Users drop waste of up to 3 kg onto this floor inside a robot's compartment, and it is wiped clean every day. It lies loose on two 20 mm wide rails that run across at the front and back, with centres 190 mm from the middle.

Square posts fill the four corners, with inner faces 180 mm from the middle in both directions. The side and back walls are 200 mm from the middle, and the shut door is 200.5 mm. One 3 mm lead runs down against the left wall, 10 mm ahead of the middle. A group of leads runs down the right wall, 74 to 100 mm behind the middle and up to 9 mm from the wall. Compartments are built in small lots, up to 2,000 a year.

A flat sheet is easy to wipe and needs no tool of its own, so I laser-cut it from cast acrylic. The span between the rails is 360 mm. With 30 N across the middle, a 5 mm sheet sags about 2.4 mm (F L³ / 48 E I, with E = 3,000 MPa and 393 mm of width). A 3 mm sheet would sag 11 mm and feel weak. The stress at 5 mm is under 2 MPa with the waste at rest. If all 3 kg fell 250 mm in one lump, the sheet would spring down about 37 mm (m g (h + s) = k s² / 2, with k = 12.6 N/mm) and see about 26 MPa, and perhaps twice that at the corners of the left notch. Cast acrylic breaks at about 70 MPa, so it holds, but with little to spare there.

The outline is 398.4 mm square with its corners cut out round the posts, which hold it in place. It has 0.8 mm of play to walls and posts. The left edge has a notch 20 mm long and 5 mm deep for the single lead. The right edge has one 40 mm long and 11 mm deep for the group. The notches' inner corners are rounded, because acrylic cracks from sharp ones.

The part in CadQuery (millimetres):

```python
"""Box floor."""

import cadquery as cq

RAIL = 20
BOX_W = 400
BOX_HALF = BOX_W / 2
RAIL_L = BOX_W - 2 * RAIL
FLOOR_T = 5
SHEET_PLAY = 0.8
RIBBON_Y, LEAD_HOLE_AT = -10, (158, 85)


def rounded_block(width, depth, radius, place):
    """A block as thick as the floor, with rounded upright edges."""
    return (
        cq.Workplane("XY")
        .center(*place)
        .rect(width, depth)
        .extrude(FLOOR_T)
        .edges("|Z")
        .fillet(radius)
    )


def floor():
    """Seen from above, with the front toward -y: notched for the posts, the single lead on the left and the group of leads on the right."""
    edge, post_edge = BOX_HALF - SHEET_PLAY, RAIL_L / 2 - SHEET_PLAY
    inner = post_edge + 1
    return (
        cq.Workplane("XY")
        .rect(2 * edge, 2 * post_edge)
        .extrude(FLOOR_T)
        .union(cq.Workplane("XY").rect(2 * post_edge, 2 * edge).extrude(FLOOR_T))
        .edges("|Z")
        .edges(cq.selectors.BoxSelector((-inner, -inner, -1), (inner, inner, FLOOR_T + 1)))
        .fillet(1)
        .cut(rounded_block(10, 20, 2, (-edge, RIBBON_Y)))
        .cut(rounded_block(22, 40, 4, (edge, LEAD_HOLE_AT[1])))
    )


result = floor()
```
